- Closes the rear of an oil cylinder, guides its 18 mm tail rod and carries a switch bracket.
- Load: 14 MPa, or 50.3 kN; at the 21 MPa proof, 75.5 kN.
- Datum: the joint with the barrel. The barrel has a 70 mm bore, widened to 71.4 at the mouth by a 2 mm lead-in, and twelve M5 threads, 12 deep, on a 120 circle, first 15° from the port.
- The piston stops 10 mm inside the joint and needs oil while seated. Its hub, 26 across, stands 4 mm further out.
- Seals: wiper 18 x 26 x 4, rod seal 18 x 26 x 5, O-ring 66 x 2 with a 1.25 backup ring.
- Guide bush 30 mm, 10 long plus a 2 mm pilot; circlip 30 x 1.2; removable from inside.
- G1/4 hose, radial.
- Bracket: two M5 screws reaching 5 mm deep, 26 mm out and 11 either side of a line 25° from the port, anticlockwise seen from outside, or directly opposite.
- 600 a year.

A G1/4 port needs a flat seat 20 mm across. With 1 mm left at each edge, that makes the cap 22 thick. M5 x 30 screws then reach 8 mm into the barrel.

The tight spot is under the bracket, where one screw hole lies almost over the oil way. I set the 5 mm radial drilling 3 mm off the port's axis, towards the barrel. Its top is then 11.5 mm below the outer face. The bracket holes are flat-bottomed and 8.5 deep, so 3 mm of steel remains. On the axis, the two would meet. Four holes let the bracket stand on either side.

Oil turns into an axial drilling and reaches a recess, 52 x 2, in the spigot. The piston seats on the rim around it. The hub enters the bush's seat and stops short of the circlip.

The cap is turned from C45 bar, drilled and tapped on the mill, then blackened.

The model, in CadQuery:

```python
"""Rear cap, built outer face down: z = 0 is that face, the joint with the barrel is at z = CAP_H, and the port faces -Y."""

from math import radians, tan
import cadquery as cq

BORE = 70
EDGE = 0.5  # broken edges
LEAD_L, LEAD_R = 2, 0.7  # length of the seals' lead-ins; rise of those in bores
FIT = 0.05  # play of the spigot in the barrel's bore
POINT = 140  # drill point
CAP_D = 135
CAP_H = 22
SPIGOT_H = 10
RECESS_D, RECESS_H = 52, 2  # lets oil reach the seated piston, which stops on the rim around it
BAY_D, BAY_R = 8, 27  # joins the oil way to the recess
COVER_GROOVE_D, COVER_GROOVE_W = 67, 4
COVER_GROOVE_Z = LEAD_L + 2  # a land in the plain bore bears the backup ring and centres the cover
M5 = 5
M5_CORE = 4.2
M5_CLEAR = 5.5
SCREW_CIRCLE, SCREW_N, SCREW_START = 120, 12, 15
CAP_TAP, CAP_DRILL = 7.2, 8.5  # flat-bottomed, ending 3 short of the oil way
PORT_D = 13.16
PORT_CORE = 11.8
PORT_TAP, PORT_DRILL = 16, 19  # 12.5 of full thread, and the tap's lead
PORT_SEAT_D, PORT_SEAT_H = 20, 0.8  # the standard's flat seat
CAP_PORT_Z = CAP_H / 2
OIL_D, OIL_R, OIL_OFFSET = 5, 28, 3  # drillings; the radial one is set off to clear the bracket's holes
MOUTH_STEP, MOUTH_H = 3, 1
SEAL_STEP, LAND_GAP = 4, 0.15  # from the rod to groove floors and lands
WIPER_W = 4
SEAL_Z = 7.5
BUSH_Z, BUSH_L = 13, 12  # the bush closes the seal's groove, and slides out for a new seal
BUSH_D = {18: 30, 32: 45}  # by the rod's diameter
CIRCLIP = {30: (31.4, 1.2, 3, 4.8), 45: (47.5, 1.75, 4.3, 6.2)}
CLIP_PLAY = 0.1
CLIP_Z = BUSH_Z + BUSH_L + CLIP_PLAY
TAIL_D = 18
BRACKET_ANGLE, BRACKET_R = 115, 41  # where its back stands on the cap
FOOT_HOLE_X, FOOT_PITCH = 15, 22


def disc(d, z, h):
    return cq.Workplane("XY", origin=(0, 0, z)).circle(d / 2).extrude(h)


def turned(outline, plane="XZ"):
    """Revolves an outline of (radius, height) about the plane's y axis."""
    return cq.Workplane(plane).polyline(outline).close().revolve(360, (0, 0, 0), (0, 1, 0))


def point_h(d, angle=POINT):
    return d / 2 / tan(radians(angle / 2))


def blind_hole(plane, d, depth):
    """What a drill takes out along the plane's y axis."""
    return turned([(0, 0), (d / 2, 0), (d / 2, depth), (0, depth + point_h(d))], plane)


def gland(rod, top):
    """The room for rod, wiper, seal, bush and circlip, and the recess above them."""
    mouth, land = rod / 2 + MOUTH_STEP, rod / 2 + LAND_GAP
    housing, seat, ledge = rod / 2 + SEAL_STEP, BUSH_D[rod] / 2, BUSH_Z + LEAD_L
    clip_d, clip_t = CIRCLIP[BUSH_D[rod]][:2]
    clip_top = CLIP_Z + clip_t + CLIP_PLAY
    floor = top - RECESS_H
    return turned([
        (0, 0), (mouth, 0), (mouth, MOUTH_H),
        (housing, MOUTH_H), (housing, MOUTH_H + WIPER_W),
        (land, MOUTH_H + WIPER_W), (land, SEAL_Z),
        (housing, SEAL_Z), (housing, BUSH_Z), (housing + LEAD_R, ledge),
        (seat, ledge), (seat, CLIP_Z),
        (clip_d / 2, CLIP_Z), (clip_d / 2, clip_top),
        (seat, clip_top), (seat, floor - EDGE), (seat + EDGE, floor),
        (RECESS_D / 2, floor), (RECESS_D / 2, top), (0, top),
    ])


top = CAP_H + SPIGOT_H

# Flange and spigot
cap = disc(CAP_D, 0, CAP_H).edges("%CIRCLE").chamfer(EDGE)
cap = cap.union(disc(BORE - FIT, CAP_H, SPIGOT_H).faces(">Z").edges().chamfer(EDGE))
cover_groove = (
    cq.Workplane("XY", origin=(0, 0, CAP_H + COVER_GROOVE_Z))
    .circle(BORE / 2)
    .circle(COVER_GROOVE_D / 2)
    .extrude(COVER_GROOVE_W)
)
cap = cap.cut(cover_groove).cut(gland(TAIL_D, top))

# Screw circle
screws = (
    cq.Workplane("XY")
    .polarArray(SCREW_CIRCLE / 2, SCREW_START, 360, SCREW_N)
    .circle(M5_CLEAR / 2)
    .extrude(CAP_H)
)
cap = cap.cut(screws)

# Port, pointing inward from its seat
seat_y = PORT_SEAT_H - CAP_D / 2
port = cq.Plane(origin=(0, seat_y, CAP_PORT_Z), xDir=(1, 0, 0), normal=(0, 1, 0))
cap = (
    cap.cut(cq.Workplane(port).circle(PORT_SEAT_D / 2).extrude(-2 * PORT_SEAT_H))
    .cut(cq.Workplane(port).circle(PORT_CORE / 2).extrude(PORT_DRILL))
    .cut(cq.Workplane(port).circle(PORT_D / 2).extrude(PORT_TAP))
)

# Tapped holes for the brackets
for d, depth in ((M5_CORE, CAP_DRILL), (M5, CAP_TAP)):
    taps = (
        cq.Workplane("XY")
        .transformed(rotate=(0, 0, -BRACKET_ANGLE))
        .rarray(2 * (BRACKET_R - FOOT_HOLE_X), FOOT_PITCH, 2, 2)
        .circle(d / 2)
        .extrude(depth)
    )
    cap = cap.cut(taps)

# Bay and oil drillings; the seams of the drillings lie clear of where their walls cross
oil_z = CAP_PORT_Z + OIL_OFFSET
bay = disc(BAY_D, top - RECESS_H, RECESS_H).translate((0, -BAY_R, 0))
radial = blind_hole(
    cq.Plane(origin=(0, seat_y, oil_z), xDir=(0, 0, -1), normal=(1, 0, 0)),
    OIL_D,
    CAP_D / 2 - PORT_SEAT_H - OIL_R + OIL_D / 2,
)
axial = blind_hole(
    cq.Plane(origin=(0, -OIL_R, top), xDir=(0, 1, 0), normal=(-1, 0, 0)),
    OIL_D,
    top - oil_z + EDGE,
)
cap = cap.cut(bay).cut(radial).cut(axial, clean=False)

result = cap
```
